A motor-driven steel arm, 12 mm thick, swings up by 32° through a 26 mm wide slot in a patient table's leg cover. When it is raised, a gap opens under it that could catch fingers; this part closes it.

From the hip axis, with the arm lowered, the arm's underside runs straight from 1 mm below the axis at 326 mm out to 17 mm below at 135 mm out. A tail hangs from the tip, 16 mm thick, its inner edge running from 332 mm out, 8 below, to 309 out, 118 below. A 4.5 mm screw hole runs straight down through the arm at 235 mm out, and another square through the tail, leaving its inner edge 318 mm out, 75 below. Two steel finger guards, 4 mm thick, are welded to the arm's sides, 12 mm apart. From 257 to 352 mm out they reach down to 4 mm below the axis, which is up to 3 mm below the arm's underside. The slot spans 120 to 395 mm out, in a plate whose underside is 70 mm above the axis. Nothing may hang lower than 127 mm. It moves with the arm, up to 40 times a minute. 400 are needed a year.

The gap is a triangle between arm, tail and cover, so the part is a flat web that fills the arm's inner corner. Cut from 12 mm acetal sheet planed to 11 mm, it is nearly as thick as the arm. It leaves 7.5 mm each side in the slot, too little for a finger, and slides softly if the cover is pushed against it.

A web of the arm's full 12 mm has no play between the finger guards, where its top edge goes in up to 3 mm deep: they stand 12 mm apart less their paint, and 12 mm sheet tends to run over its size. So the sheet is planed before the web is cut, which leaves 1 mm between the guards, less their paint.

The lower edge is set by the top of the swing, where it must still be below the plate. Its outer corner, 309 mm out and 117 below, then lies 64 mm above the axis, 6 mm under the plate. The inner end stops at 140 mm, because there the arm's own underside stays below the plate.

Two edges follow the arm and tail. A 3.3 mm pilot in each takes a 4.2 mm tapping screw, one through the arm and one through the tail, so the web is held in two directions.

The model, in CadQuery:

```python
"""Arm skirt. Fills the leg cover's slot under the raised arm."""

import math
import cadquery as cq

ARM_LENGTH, ARM_T, ARM_TOP, ARM_TAIL, ARM_BAR, ARM_TAIL_LEAN = 352, 12, 10, 142, 16, 12
ARM_DIP, ARM_DIP_R, ARM_DIP_X = 10, 25, (-55, -105, -140)  # the arm's top edge dips by 10 near the hip
ARM_BELLY_X, ARM_BELLY_RISE = (-135, -98), 11  # its lower edge follows the dip
SKIRT_END, SKIRT_SCREWS, SKIRT_PILOT = 140, (235, 90), 3.3
SKIRT_T = 11  # planed from 12 mm sheet, for play between the finger guards, which stand 12 apart
HUB_RING = 28
FOOTWARD = cq.Location((0, 0, 0), (0, 1, 0), -90)


def at(point, y=0):
    """A point of a side view, at y."""
    return cq.Location((point[0], y, point[1]))


def outline(circles):
    """A wire of lines and arcs drawn taut round circles (x, y, r), listed anticlockwise, which lie inside, or outside if r is negative."""
    pairs = list(zip(circles, circles[1:] + circles[:1]))
    normals = [math.atan2(b[1] - a[1], b[0] - a[0]) - math.acos((a[2] - b[2]) / math.dist(a[:2], b[:2])) for a, b in pairs]
    point = lambda c, angle: (c[0] + c[2] * math.cos(angle), c[1] + c[2] * math.sin(angle))
    wire = cq.Workplane("XZ").moveTo(*point(circles[0], normals[0]))
    for k, (a, b) in enumerate(pairs):
        wire = wire.lineTo(*point(b, normals[k]))
        if b[2]:
            turn = (normals[(k + 1) % len(pairs)] - normals[k]) % math.tau - math.tau * (b[2] < 0)
            wire = wire.threePointArc(point(b, normals[k] + turn / 2), point(b, normals[k] + turn))
    return wire.close()


ARM_TIP = cq.Location((-ARM_LENGTH, 0, ARM_TOP), (0, 1, 0), -ARM_TAIL_LEAN)
SKIRT_SEATS = [at((-SKIRT_SCREWS[0], ARM_TOP)), ARM_TIP * at((0, -SKIRT_SCREWS[1])) * FOOTWARD]


def on_tail(x, z):
    """The side view's x and z of a point given from the arm's tip, along its leaning tail."""
    position = (ARM_TIP * at((x, z))).toTuple()[0]
    return position[0], position[2]


def arm_outline():
    r, bend = ARM_BAR / 2, ARM_DIP_R
    tail, neck = on_tail(r, r - ARM_TAIL), on_tail(ARM_BAR + 6, -ARM_BAR - 6)
    dip = [*((x, ARM_TOP - ARM_DIP + bend, -bend) for x in ARM_DIP_X[:2]), (ARM_DIP_X[2], ARM_TOP - bend, bend)]
    belly = [(ARM_BELLY_X[0], ARM_BELLY_RISE - HUB_RING - bend, -bend), (ARM_BELLY_X[1], bend - HUB_RING, bend)]
    return outline([(0, 0, HUB_RING), *dip, (-ARM_LENGTH, ARM_TOP, 0), (*tail, r), (*neck, -6), *belly])


low, high = (on_tail(ARM_BAR / 2, z) for z in (ARM_BAR / 2 - ARM_TAIL, -ARM_TOP))
skirt = (
    cq.Workplane("XZ")
    .polyline([high, low, (low[0] + 3 * ARM_BAR, low[1] + ARM_BAR), (-SKIRT_END, -2 * ARM_BAR), (-SKIRT_END, high[1])])
    .close()
    .extrude(SKIRT_T / 2, both=True)
    .cut(arm_outline().extrude(ARM_T / 2, both=True))
)
pilot = cq.Workplane("XY").circle(SKIRT_PILOT / 2).extrude(-36).val()
for seat in SKIRT_SEATS:
    skirt = skirt.cut(cq.Workplane(obj=pilot.moved(seat)))

result = skirt
```
